Two vacuum pumps stand side by side on a steel bed. Their shared oil filter hangs above the gap between them, from a short steel bar on two posts. The posts are wanted. The datum is the bed's top face, below the filter's middle.

- The bar is 50 mm wide and 360 mm long. Its underside lies 892 mm up.
- The posts stand in line under the bar, their middles 155 mm either side of the datum.
- Between them hangs the filter, 236 mm long in that direction.
- Across that line the pumps leave a gap of 120 mm, with the posts in its middle. Air must still flow past the pumps' cooling fins.
- Bar and filter weigh 11 kg.
- Six posts a year, indoors.

Room decides this post, not strength. A 50 x 50 mm box section with a 3 mm wall leaves 12 mm between each post and the filter, and 35 mm on either side toward the pumps' fins for air. It is also as wide as the bar, so the bar's ends lie flush on the posts and can be welded all round.

The load is tiny: 11 kg on two posts is 54 N each, on about 540 mm² of steel, or 0.1 MPa.

Each post is 892 mm long and cut square at both ends, because it stands upright between a flat bed and a flat bar. It has no holes, brackets or foot plate: it is welded straight to the bed. S235 box section is a stock material that welds well to both neighbours, so a saw cut is the only work on the piece.

CAD program (CadQuery, mm):

```python
"""Portal post, drawn upward from the middle of its foot, which stands on the bed 155 mm to either side of the datum."""

import cadquery as cq

BOOSTER_Z = 2247
BOOSTER_DOWN = 225
SHELF_Z = 1070
PUMP_BED_T = 10
PUMP_Z = SHELF_Z + PUMP_BED_T
PORTAL_POST = (50, 50, 3)
PORTAL_BAR_T = 30
SEAT_T = 20
SEAT_Z = BOOSTER_Z - BOOSTER_DOWN - SEAT_T

section = PORTAL_POST
length = SEAT_Z - PORTAL_BAR_T - PUMP_Z

w, h, wall = section
bore = (
    cq.Workplane("XY")
    .rect(w - 2 * wall, h - 2 * wall)
    .extrude(length)
    .edges("|Z")
    .fillet(wall)
)
result = (
    cq.Workplane("XY")
    .rect(w, h)
    .extrude(length)
    .edges("|Z")
    .fillet(2 * wall)
    .cut(bore)
)
```
